Two side handles on a therapy handpiece spin freely on a fixed axle, an aluminium tube of 12 mm. This is the bearing at the inner end of each handle; 240 a year.

Distances are along the axle from the handpiece's middle. The handpiece's own stub, 29 mm across, ends at 43.7 mm. The handle, a plastic tube of 28 mm outside, starts at 53 mm, and its end is bored to 24 mm for a depth of 13 mm. The gap between stub and handle must be filled so that no skin is caught.

The hand loads the handle with up to 100 N in any direction, also toward the stub. Turning is slow and by hand. No oil, because hands and cleaning cloths come near it.

Running dry on aluminium at hand speed suits acetal, and at 240 a year it is simply turned from rod.

A spigot of 24.1 mm presses into the handle's 24 mm bore, so the bush turns with the handle. It is 12 mm long and leaves 1 mm free at the bottom of the bore, so the shoulder always seats against the handle's end.

Outside the handle, a collar 9 mm long fills the gap up to 0.3 mm from the stub. At 29 mm it matches the stub, so the hand feels no step there. Its face also takes a push toward the handpiece.

The bore is 12.2 mm over the full 21 mm, loose enough to spin freely. Even if one bush carries the whole 100 N, the pressure is 100 / (12 × 21) = 0.4 MPa, far below what acetal wears at. Outer edges are chamfered 0.6 mm.

CAD program (OpenSCAD, mm):

```openscad
// Handle bush. z runs outward along the axle; z = 0 is the handle's inner end, 53 mm from the handpiece's middle.

$fn = 96;

HANDLE_RING = 29;
HANDLE_RING_L = 9;
HANDLE_SEAT = 24;
HANDLE_BUSH_L = 12;
AXLE_D = 12;

edge = 0.6;       // chamfers outside
bore_edge = 0.4;  // chamfers of the bore

ring_r = HANDLE_RING / 2;
seat_r = (HANDLE_SEAT + 0.1) / 2;
bore_r = (AXLE_D + 0.2) / 2;

module handle_bush() {
    rotate_extrude()
        polygon([
            // ring
            [ring_r - edge, -HANDLE_RING_L],
            [ring_r, -HANDLE_RING_L + edge],
            [ring_r, -edge],
            [ring_r - edge, 0],
            // seat
            [seat_r, 0],
            [seat_r, HANDLE_BUSH_L - edge],
            [seat_r - edge, HANDLE_BUSH_L],
            // bore
            [bore_r + bore_edge, HANDLE_BUSH_L],
            [bore_r, HANDLE_BUSH_L - bore_edge],
            [bore_r, -HANDLE_RING_L + bore_edge],
            [bore_r + bore_edge, -HANDLE_RING_L]
        ]);
}

handle_bush();
```
